- Short beam across the front of an engine stand, between the leg and two swivel casters. 4,000 a year.
- Datum: middle of the beam. An angle bracket on the leg, bent to 5 mm inside radius, rests on top and against the back face, and is held by two upright M10 bolts, 58 mm either side, tightened to 25 N·m.
- The casters seat against the underside, 50 mm below the bracket, 172 mm either side. Each has an M12 stem 25 mm long, fixed with washer, spring washer and nut (16 mm stacked).
- The caster wheels trail 28 mm and swing right round, so the floor's push can come 200 mm out.
- Worst load: 2.1 kN on one caster, the other hanging over a drain.
- Plastic plugs close any open ends.

With 50 mm between bracket and caster seats, a 50 × 50 × 4 square tube in S355 fills the height and offers flat faces above, below and behind. Its corners, rounded to 6 mm, clear the bracket's 5 mm bend, so both flanges seat. The worst push, 2.1 kN at 200 mm, bends it at the bolt hole 58 mm from the middle: 298 N·m over 8,000 mm³ is 37 MPa. The wall is set by the bolts, whose clamp it bears without spacers.

The M10 holes, 11 mm, go right through. Those for the casters, 13 mm, are drilled in the lower wall only, because a 25 mm stem ends inside the tube: 4 of wall and 16 of washers and nut leave 5 to spare. The nuts are reached through the open ends, so I keep the tube short, 400 mm, with each stem 28 mm from its end. The spanner room in there is still tight. The plugs go in afterwards.

The model, in FreeCAD:

```python
"""Front crossmember."""

import FreeCAD as App
import Part
from FreeCAD import Vector

TUBE, TUBE_R = 50, 6
TUBE_WALL = 4
FRONT_L = 400
FRAME_PITCH = 116
FRAME_HOLE = 11
EDGE = 0.5
CASTER_X = 172
STEM_HOLE = 13


def rounded_bar(length, w, h, r):
    bar = Part.makeBox(length, w, h, Vector(-length / 2, -w / 2, -h / 2))
    long_edges = [e for e in bar.Edges if e.BoundBox.XLength > length / 2]
    return bar.makeFillet(r, long_edges)


def box_section(length, w, h, wall, r):
    inside = rounded_bar(length, w - 2 * wall, h - 2 * wall, max(r - wall, EDGE))
    return rounded_bar(length, w, h, r).cut(inside)


frame_holes = [
    Part.makeCylinder(FRAME_HOLE / 2, 2 * TUBE, Vector(x, 0, -TUBE))
    for x in (-FRAME_PITCH / 2, FRAME_PITCH / 2)
]

# stem holes go through the lower wall only
stem_holes = [
    Part.makeCylinder(STEM_HOLE / 2, TUBE, Vector(x, 0, -TUBE))
    for x in (-CASTER_X, CASTER_X)
]

tube = box_section(FRONT_L, TUBE, TUBE, TUBE_WALL, TUBE_R).cut(frame_holes + stem_holes)

result = tube
Part.show(result)
```
